A cleaning robot's 11 kg battery slides in through an opening in the side panel, and we need the lid that closes this opening flush, 3,000 a year. Measured from the opening's lower front corner, the opening is 115 mm wide and 190 high with 8 mm corners in the plane 10 mm outboard of the pack's side, and widens outward from there by 1 degree a side; an M4 screw holds the battery by a lug 58 mm back and 176 up, whose outer face lies 13 mm outboard of the pack's side, and the same screw should hold the lid. The pack's side spans 3 to 110 mm back and 9 to 165 up, the panel's curved outside, of bare light grey plastic, lies 18 to 36 mm outboard of it, and on an 8 degree side slope the pack pushes outward with 15 N.

The lid continues a double-curved skin, so it is injection moulded in PC-ABS with a 3 mm wall that follows the panel's surface. It is 0.4 mm smaller on every side than the opening's 115 x 190 mm. As the opening widens outward, the gap at the outside is 0.55 to 0.85 mm, which leaves room for scatter.

The skin stands well clear of the pack. Two level ribs, 75 mm long, bridge the gap and rest on the pack's side. They stop the lid from being pushed in. The pack's 15 N goes through its lug to the screw. They are 1.4 mm thick at the tip and about 2 at the root, thinner than the wall, to limit sink marks on the unpainted outside.

The screw sits in a sunk well, 15 mm across at its foot, whose 2.5 mm floor stands on the lug. The head thus stays below the skin, and one screw clamps lid and battery. The well tapers by 2 degrees so that it releases from the mould.

The part in CadQuery (millimetres):

```python
"""Battery cover, in the robot's coordinates: x = 0 is its middle, z = 0 the floor, and -y its front.

The opening's lower front corner lies at y = -163, z = 199, and the pack's side at x = -190, with -x outboard.
The lid is drawn at +x and mirrored at the end.
"""

import math
import cadquery as cq

CLEAR = {3: 3.4, 4: 4.5, 5: 5.5, 6: 6.6}  # clearance holes
WALL = 3
WIDEST_Y, STERN_R = 100, 2500
BELT_Z = 162
WAIST_Z = 560
UPPER = ((BELT_Z, -259, 283, 234, 900, 1600, 110, 50), (238, -277, 281, 228, 900, 3300, 75, 54), (WAIST_Z, -245, 268, 208, 900, 3800, 70, 58))
BATTERY = (-190, 150, -160, -53, 208, 364)  # 25.6 V 50 Ah
BATTERY_DOOR, BATTERY_SCREW, BATTERY_TAB_X = (-163, -48, 199, 389), (-105, 375), 200
BATTERY_LUG_T = 3


def plan_arcs(row, inset=0):
    """The left half of a plan as points: ends and middles of bow, corner, flank, corner and stern."""
    z, front, rear = row[0], row[1] + inset, row[2] - inset
    half, bow, flank, r_front, r_rear, stern = (v - inset for v in (*row[3:], STERN_R))
    side, corners = cq.Vector(half - flank, WIDEST_Y, z), []
    for centre, radius, r in ((cq.Vector(0, front + bow, z), bow, r_front), (cq.Vector(0, rear - stern, z), stern, r_rear)):
        span, way = (side - centre).Length, (side - centre).normalized()
        along = ((radius - r) ** 2 - (flank - r) ** 2 + span ** 2) / (2 * span)
        across = cq.Vector(-way.y, way.x, 0) * math.sqrt((radius - r) ** 2 - along ** 2)
        c = max(centre + way * along + across, centre + way * along - across, key=lambda p: p.x)
        a, b = (c - centre).normalized(), (c - side).normalized()
        corners.append([c + a * r, c + (a + b).normalized() * r, c + b * r])
    return [cq.Vector(0, front, z), *corners[0], cq.Vector(half, WIDEST_Y, z), *corners[1][::-1], cq.Vector(0, rear, z)]


def plan(row, inset=0):
    left = plan_arcs(row, inset)
    loop = left[1:] + [cq.Vector(-p.x, p.y, p.z) for p in left[-2:0:-1]] + left[:2]
    return cq.Wire.assembleEdges([cq.Edge.makeThreePointArc(*loop[k:k + 3]) for k in range(0, 16, 2)])


def skin(rows, inset=0):
    """The body through the rows."""
    return cq.Workplane(obj=cq.Solid.makeLoft([plan(row, inset) for row in rows], True))


def flared_peg(at, d, start, end, draft):
    """A round bar along x that is d across at start and widens toward end."""
    length = end - start
    return cq.Workplane(obj=cq.Solid.makeCone(
        d / 2, d / 2 + length * math.tan(math.radians(draft)), length,
        cq.Vector(start, *at), cq.Vector(1, 0, 0)))


y0, y1, z0, z1 = BATTERY_DOOR
y_mid, z_mid = (y0 + y1) / 2, (z0 + z1) / 2

# the wall within the door's outline
keep = (
    cq.Workplane("YZ", origin=(150, y_mid, z_mid))
    .rect(y1 - y0 - 0.8, z1 - z0 - 0.8)
    .extrude(110)
    .edges("|X")
    .fillet(7.6)
)
cover = skin(UPPER).cut(skin(UPPER, WALL)).intersect(keep)

# pads on its inside
inside = skin(UPPER, 1)
seat = BATTERY_TAB_X + BATTERY_LUG_T
cover = cover.union(flared_peg(BATTERY_SCREW, 15, seat, seat + 50, 2).intersect(inside))

rib_start, rib_end = -BATTERY[0], 240
rib_length = rib_end - rib_start
flare = 2 * rib_length * math.tan(math.radians(0.6))
for z in (220, 345):  # ribs that rest on the pack
    rib = (
        cq.Workplane("YZ", origin=(rib_start, y_mid, z))
        .rect(y1 - y0 - 40, 1.4)
        .workplane(offset=rib_length)
        .rect(y1 - y0 - 40 + flare, 1.4 + flare)
        .loft()
    )
    cover = cover.union(rib.intersect(inside))

# sunk screw seat whose foot lies on the battery's lug
screw_hole = cq.Workplane("YZ", origin=(seat, *BATTERY_SCREW)).circle(CLEAR[4] / 2).extrude(3)
cover = cover.cut(flared_peg(BATTERY_SCREW, 10.4, seat + 2.5, seat + 60, 2)).cut(screw_hole)

result = cover.mirror("YZ")
```
